Petrol enters a vehicle's tank through a rubber hose of 45 mm bore, and this part joins that hose to the tank's roof, a sheet of 2 mm aluminium 5052. The hose is pushed on over 40 mm and held by a 12 mm wide clip, and the passage should match the 41 mm bore at the hose's other end. A vent valve shuts when the petrol stands 30 mm under the roof, and from then on the fuel must back up to the pump's nozzle so that it switches off; the tank is 290 mm deep inside, the joint must stay tight for life, and 50 are built a year.

Filling stops only if the air left above the petrol can't escape up the neck. So the tube dips 40 mm under the roof, 10 mm below the level at which the valve shuts.

It is turned from 6061 tube in two chuckings, and aluminium can be welded straight to the tank. The bore is 41 mm throughout, so there is no step to slow the flow.

Outside there are three diameters and a bead. The dipping end is 46 mm and passes through the roof. A 50 mm collar, 12 mm high, stands on the sheet, sets the depth and takes the weld. Above it a 45 mm spigot, 43 mm long, receives the hose's 40 mm. Its wall of 2 mm bears the clip, and a tapered tip lets the hose start. On a smooth spigot nothing except the clip's friction would keep the hose from creeping off and spilling petrol. So a rounded bead 47 mm across and 4 mm wide stands just below the taper, and the clip sits between bead and collar, where 34 mm of the hose leave room for its 12 mm; the 50 mm tube has the metal for the bead.

The model, in FreeCAD:

```python
"""Filler neck. It dips below the full level, so that petrol backs up to the nozzle once the vent valve has shut."""

import FreeCAD as App
import Part
from FreeCAD import Vector

TANK_T = 2
FILLER_D = 50
HOSE_BORE = 45
NECK_DIP = 40


def spun(profile):
    """Returns the body that a profile of (radius, z) sweeps about the z axis."""
    points = [Vector(r, 0, z) for r, z in profile]
    section = Part.Face(Part.makePolygon(points + [points[0]]))
    return section.revolve(Vector(0, 0, 0), Vector(0, 0, 1), 360)


SPIGOT_L = 55
NECK_OUTSIDE = [(FILLER_D / 2 - 2, -TANK_T - NECK_DIP), (FILLER_D / 2 - 2, 0), (FILLER_D / 2, 0), (FILLER_D / 2, 12), (HOSE_BORE / 2, 12), (HOSE_BORE / 2, SPIGOT_L - 2), (HOSE_BORE / 2 - 1, SPIGOT_L)]
NECK_BORE = 41
HOSE_BEAD_D, HOSE_BEAD_W = 47, 4  # keeps the hose from creeping off; the clip sits between bead and collar
profile = NECK_OUTSIDE + [(NECK_BORE / 2, SPIGOT_L), (NECK_BORE / 2, -TANK_T - NECK_DIP)]

part = spun(profile)
r, top = HOSE_BORE / 2, SPIGOT_L - 2

# the bead, rooted 1 deep in the spigot's wall
low, high = Vector(r, 0, top - HOSE_BEAD_W), Vector(r, 0, top)
arc = Part.Arc(low, Vector(HOSE_BEAD_D / 2, 0, top - HOSE_BEAD_W / 2), high).toShape()
root = Part.makePolygon([high, Vector(r - 1, 0, top), Vector(r - 1, 0, top - HOSE_BEAD_W), low])
bead = Part.Face(Part.Wire([arc] + root.Edges)).revolve(Vector(0, 0, 0), Vector(0, 0, 1), 360)

result = part.fuse(bead).removeSplitter()
Part.show(result)
```
